- Encloses two terminals and a bypass diode on a solar panel's rear. Datum: centre of its underside, z away from the panel.
- Sits on a 1 mm adhesive bed. Two ribbon tails, 4 mm wide, rise at x = ±6.5 mm.
- Terminal plates, 0.8 mm thick, lie at z = 5.5 mm, from x = ±9 to ±41 mm. Each has 2.2 mm holes at y = ±4.5, x = ±27 mm. Folded edges make them 22.6 mm wide and reach down to z = 2 mm.
- The diode's top is at z = 8.3 mm. Potting must cover it by at least 2 mm.
- A snap lid has four loops at x = ±30 mm, 10 mm wide with windows 5.6 mm wide at the foot. Their inner faces are 15.3 mm from the centreline; their bars' upper edges are at z = 6.7 mm.
- The rack plane is at z = 26.8 mm.
- The diode gives 6 W in shade. IP68, -40 to +85 °C; 500,000 a year.

Live parts call for a flame-retardant plastic, and the posts and catches call for moulding: PC V0, with 2 mm nominal walls and 1° of draft.

The box is 110 x 30 mm, which holds both terminals end to end. At 17 mm high it takes potting to 12.5 mm, 4.2 mm above the diode, and leaves room for the lid below the rack.

Four posts carry the plates at 5.5 mm. Their 2 mm studs pass through the holes and are melted into 3.6 mm heads. A 26 x 14 mm window admits the tails. Four feet, 1 mm high, set the adhesive's thickness.

Ramped barbs stand 0.9 mm out and hook the lid's loops by 0.6 mm. Ribs on both sides of each loop keep fingernails away. The mould parts at z = 6.9 mm, level with the barbs' undersides, so the catches need no slides.

The heads' strength at the diode's heat is still to be tested.

The model, in CadQuery:

```python
"""Centre box."""

import cadquery as cq

BOX_L, BOX_W, BOX_H, BOX_R, WALL, DRAFT = 110, 30, 17, 4, 2, 1
WINDOW = (26, 14)
WINDOW_R = 2
BED_T = 1
FOOT_D, FOOT_PITCH = 2, (90, 18)  # four feet keep the bed's thickness
POST_X, POST_PITCH, POST_D, STUD_D, HEAD_D, HEAD_H = 27, 9, 3.4, 2, 3.6, 1
CATCH_PITCH, BARB_W, BARB_OUT, BARB_H = 60, 4.5, 0.9, 3
STIRRUP_T = 1.8
PLAY = 0.2
GUARD_T, GUARD_H, GUARD_PITCH = 1.4, 9, 12  # ribs that keep a fingernail from the stirrups
TERMINAL_T = 0.8
TERMINAL_Z = 5.5
CRIMP_H = 2.8
PLATE_TOP = TERMINAL_Z + TERMINAL_T
CABLE_Z = TERMINAL_Z + CRIMP_H / 2


def rounded_rect(length, width, radius):
    return cq.Sketch().rect(length, width).vertices().fillet(radius)


def box_room(top):
    """The inside of a box, from its floor to the height top."""
    return (
        cq.Workplane("XY", origin=(0, 0, WALL))
        .placeSketch(rounded_rect(BOX_L - 2 * WALL, BOX_W - 2 * WALL, BOX_R - WALL))
        .extrude(top - WALL, taper=-DRAFT)
        .faces("<Z")
        .edges()
        .fillet(WALL / 2)
    )


def post(staked=True):
    """Carries a terminal, over which its stud is heat-staked into a head."""
    head = HEAD_D if staked else STUD_D
    seat = cq.Workplane("XY", origin=(0, 0, TERMINAL_Z))
    stem = seat.circle(POST_D / 2).extrude(WALL - TERMINAL_Z, taper=-DRAFT)
    stud = seat.circle(STUD_D / 2).extrude(TERMINAL_T)
    cap = (
        cq.Workplane("XY", origin=(0, 0, PLATE_TOP))
        .circle(head / 2)
        .extrude(HEAD_H * (HEAD_D / head) ** 2, taper=DRAFT)
    )
    return stem.union(stud).union(cap)


def foot():
    return cq.Workplane("XY").circle(FOOT_D / 2).extrude(-BED_T, taper=DRAFT)


staked = True

waist = cq.Workplane("XY", origin=(0, 0, CABLE_Z)).placeSketch(rounded_rect(BOX_L, BOX_W, BOX_R))
box = (
    waist.extrude(BOX_H - CABLE_Z, taper=DRAFT)
    .union(waist.extrude(-CABLE_Z, taper=DRAFT))
    .faces("<Z")
    .edges()
    .fillet(WALL)
    .cut(box_room(BOX_H))
)
window = cq.Workplane("XY").placeSketch(rounded_rect(*WINDOW, WINDOW_R)).extrude(WALL)
box = box.cut(window)

# Ramped barbs for the lid
barbs = (
    cq.Workplane("YZ", origin=((CATCH_PITCH - BARB_W) / 2, BOX_W / 2, CABLE_Z))
    .polyline([(-PLAY, 0), (BARB_OUT, 0), (BARB_OUT, BARB_H / 5), (-PLAY, BARB_H)])
    .close()
    .extrude(BARB_W)
)
barbs = barbs.union(barbs.mirror("YZ"))
box = box.union(barbs).union(barbs.mirror("XZ"))

guards = (
    cq.Workplane("XY", origin=(0, 0, CABLE_Z))
    .pushPoints(
        [
            (side * CATCH_PITCH / 2 + end * GUARD_PITCH / 2, face * (BOX_W + STIRRUP_T) / 2)
            for side in (-1, 1)
            for end in (-1, 1)
            for face in (-1, 1)
        ]
    )
    .rect(GUARD_T, STIRRUP_T + 4 * PLAY)
    .extrude(GUARD_H / 2, both=True, taper=DRAFT)
)
box = box.union(guards)

post_shape = post(staked).val()
posts = (
    cq.Workplane("XY")
    .rarray(2 * POST_X, POST_PITCH, 2, 2)
    .eachpoint(lambda loc: post_shape.moved(loc))
)
foot_shape = foot().val()
feet = cq.Workplane("XY").rarray(*FOOT_PITCH, 2, 2).eachpoint(lambda loc: foot_shape.moved(loc))

result = box.union(posts).union(feet)
```
